- Customers bolt their grippers to this part, the last piece of a 210 kg robot arm.
- Tool side: ISO 9409-1-160-6-M10, so six M10 and one 10 H7 pin hole on a 160 mm circle, a 100 H7 recess, outside 200 h8.
- Arm side: a reducer's carrier with a 155.86 mm spigot, twelve M10 threads 22 mm deep on a 126 mm circle, and an open oil hole about 34 mm wide in its middle.
- Tool face at most 45 mm ahead of the carrier's face.
- Loads: 2.06 kN weight, 3.4 kN·m tipping and 2 kN·m twisting at peak.
- Tools are changed often; dust and spray.
- 1,500 a year.

Threads that are used again and again, under 3.4 kN·m, call for steel: 42CrMo4, turned from both sides, then drilled and reamed, and blackened.

The flange is 35 mm thick. A 3 mm lip at the back fits over the carrier's spigot and centres it. The twelve M10 screws sit in counterbores 13 mm deep, so their 10 mm heads stay under the tool face. At about 50 kN each they hold 12 × 50 × 0.15 × 0.063 = 5.7 kN·m by friction, against 2.

The tool's threads are turned 15° from those screws, which leaves 11 mm of metal between counterbore and thread. The threads are 18 mm deep and blind.

The recess is 9 mm deep and leaves a closed web of about 24 mm, so oil can't come through. A 60 × 3 O-ring in a 2.3 mm deep seat closes the carrier's hole inside the screws. There is a shallow groove round the rim.

CAD program (build123d, mm):

```python
"""Tool flange."""

import math
from collections import namedtuple
from build123d import *

FORE = (1, 0, 0)
LEFT = (0, 1, 0)
UP = (0, 0, 1)
Seat = namedtuple("Seat", "name at way d depth inner length r along solid lead", defaults=(0, None, None, None, False, False))
LEAD_IN, LEAD_ANGLE = 0.8, 30  # chamfer at the mouth of a seat with `lead`
Holes = namedtuple("Holes", "name spots way d depth kind pitch", defaults=("drill", None))
Groove = namedtuple("Groove", "name at way bore d width outside", defaults=(False,))
COARSE = {3: 0.5, 4: 0.7, 5: 0.8, 6: 1, 8: 1.25, 10: 1.5, 12: 1.75, 16: 2, 20: 2.5, 24: 3}
POINT = 118  # drill point


def facing(at, way, along=None):
    """The plane through `at` that looks toward `way`; its x is the part's x, or y if it looks along x."""
    way = Vector(way).normalized()
    x = Vector(along or (LEFT if abs(way.X) > 0.8 else FORE))
    return Plane(at, x_dir=x - way * x.dot(way), z_dir=way)


def spots(at, way, points, along=None):
    return [tuple(facing(at, way, along).from_local_coords(p)) for p in points]


def polar(r, angle):
    return r * math.cos(math.radians(angle)), r * math.sin(math.radians(angle))


def ring(at, way, d, count, start=None):
    start = 180 / count if start is None else start
    return spots(at, way, [polar(d / 2, start + 360 * k / count) for k in range(count)])


def pitch_of(holes):
    return holes.pitch or COARSE[holes.d]


def tap_drill(holes):
    """Diameter and depth of the hole under a thread."""
    return round(holes.d - pitch_of(holes) + 0.01, 1), holes.depth + 3 * pitch_of(holes)


Reducer = namedtuple("Reducer", "flange_d flange_z flange_t circle count screw body_d length carrier_d carrier_circle carrier_count carrier_screw input_d ratio")
REDUCERS = {"Main": Reducer(396, 22, 25, 372, 24, 12, 346, 130, 306, 280, 24, 12, 45, 209),
            "A3": Reducer(304, 40, 20, 280, 20, 10, 256, 108, 216, 170, 16, 16, 45, 209),
            "A4": Reducer(230, 37, 15, 213, 20, 8, 190, 120, 198, 178, 24, 8, 58, 171),
            "A5": Reducer(238, 15, 12, 219, 20, 8, 196, 70, 180, 148, 20, 10, 30, 161),
            "A6": Reducer(200, 31, 18, 181, 24, 8, 162, 74, 156, 126, 12, 10, 40, 97)}
MAIN, RED3, RED4, RED5, RED6 = REDUCERS.values()
CLEARANCE = {3: 3.4, 4: 4.5, 5: 5.5, 6: 6.6, 8: 9, 10: 11, 12: 13.5, 16: 17.5}
TOOL_D, TOOL_T, TOOL_CIRCLE, TOOL_RECESS, TOOL_GROOVE = 200, 35, 160, 100, (5, 4, 94.5)  # groove round the rim: start, width, root
FACE_RING_SEAT = (66, 2.3)


def outline(points, plane=Plane.XY, radius=0):
    """A polygon; a point's third number, or `radius`, rounds its corner."""
    with BuildSketch(plane) as sketch:
        area = sum(a[0] * b[1] - b[0] * a[1] for a, b in zip(points, [*points[1:], points[0]]))
        Polygon(*[p[:2] for p in (points if area > 0 else points[::-1])], align=None)
        for p in points:
            if r := p[2] if len(p) > 2 else radius:
                fillet(sketch.vertices().sort_by_distance((*p[:2], 0))[0], r)
    return sketch.sketch


def spin(profile, at=(0, 0, 0), way=UP, mode=Mode.ADD, seam=None):
    """Revolves a half section (radius, height) about the line through `at`."""
    plane = facing(at, way, seam)
    revolve(outline(profile, Plane(at, x_dir=plane.x_dir, z_dir=-plane.y_dir)), Axis(at, way), mode=mode)


def sleeve(bore, d, z0, z1, edge=0):
    """Half section of a plain ring or pin with chamfered edges."""
    a, b = bore / 2, d / 2
    if not edge:
        return [(a, z0), (b, z0), (b, z1), (a, z1)]
    inside = [(a + edge, z1), (a, z1 - edge), (a, z0 + edge), (a + edge, z0)] if bore else [(0, z1), (0, z0)]
    return [(b - edge, z0), (b, z0 + edge), (b, z1 - edge), (b - edge, z1), *inside]


def seat_tool(seat, stock=0):
    """What a seat takes away; with `stock`, the cut stays that far off its floor and walls."""
    plane = facing(seat.at, seat.way, seat.along).offset(stock)
    with BuildPart() as tool:
        with BuildSketch(plane):
            if not seat.length:
                Circle(seat.d / 2 - stock)
            elif seat.r:
                RectangleRounded(seat.length - 2 * stock, seat.d - 2 * stock, seat.r - stock)
            else:
                SlotOverall(seat.length - 2 * stock, seat.d - 2 * stock)
        extrude(amount=seat.depth)
        if seat.lead and not stock:
            low = seat.depth - 2 * LEAD_IN / math.tan(math.radians(LEAD_ANGLE))
            spin([(0, low), (seat.d / 2 - LEAD_IN, low), (seat.d / 2 + LEAD_IN, seat.depth), (0, seat.depth)], seat.at, seat.way)
    return tool.part


def hole_tool(holes):
    r, cone = holes.d / 2, 1 / math.tan(math.radians(POINT / 2))
    profile = [(0, 0.5), (r, 0.5), (r, -holes.depth)]
    if holes.kind == "tap":
        d, depth = tap_drill(holes)
        profile += [(d / 2, -holes.depth), (d / 2, -depth), (0, -depth - cone * d / 2)]
    else:
        profile += [(0, -holes.depth - (0 if holes.kind == "flat" else cone * r))]
    with BuildPart() as tool:
        spin(profile)
    return tool.part


def machine(features):
    """Cuts seats, grooves and hole patterns from the piece that is being built."""
    for feature in features:
        if isinstance(feature, Seat):
            add(seat_tool(feature), mode=Mode.SUBTRACT)
        elif isinstance(feature, Groove):
            spin(sleeve(feature.bore, feature.d, -feature.width, 0), feature.at, feature.way, Mode.SUBTRACT)
        else:
            tool = hole_tool(feature)
            with Locations(*[facing(p, feature.way) for p in feature.spots]):
                add(tool, mode=Mode.SUBTRACT)


TOOL_CUTS = [
    Holes("screw heads", ring((0, 0, TOOL_T), UP, RED6.carrier_circle, RED6.carrier_count), UP, 17.5, 13, "flat"),
    Holes("carrier screws", ring((0, 0, TOOL_T - 13), UP, RED6.carrier_circle, RED6.carrier_count), UP, CLEARANCE[10], 23),
    Holes("tool screws", ring((0, 0, TOOL_T), UP, TOOL_CIRCLE, 6, 0), UP, 10, 18, "tap"), Holes("tool pin H7", ring((0, 0, TOOL_T), UP, TOOL_CIRCLE, 1, 90), UP, 10, 12, "ream")]


def grooved(r, z, width, root):
    return [(r, z), (root, z), (root, z + width), (r, z + width)]


TOOL_PROFILE = [(0, FACE_RING_SEAT[1]), (FACE_RING_SEAT[0] / 2, FACE_RING_SEAT[1]), (FACE_RING_SEAT[0] / 2, 0), (RED6.carrier_d / 2, 0), (RED6.carrier_d / 2, -2.5), (RED6.carrier_d / 2 + 0.5, -3),
                (95, -3), (97, -1), *grooved(97, *TOOL_GROOVE), (97, 12), (TOOL_D / 2, 15), (TOOL_D / 2, TOOL_T - 1), (TOOL_D / 2 - 1, TOOL_T),
                (TOOL_RECESS / 2 + 1, TOOL_T), (TOOL_RECESS / 2, TOOL_T - 1), (TOOL_RECESS / 2, TOOL_T - 9), (0, TOOL_T - 9)]
profile = TOOL_PROFILE
cuts = TOOL_CUTS

with BuildPart() as piece:
    spin(profile)
    machine(cuts)

result = piece.part
```
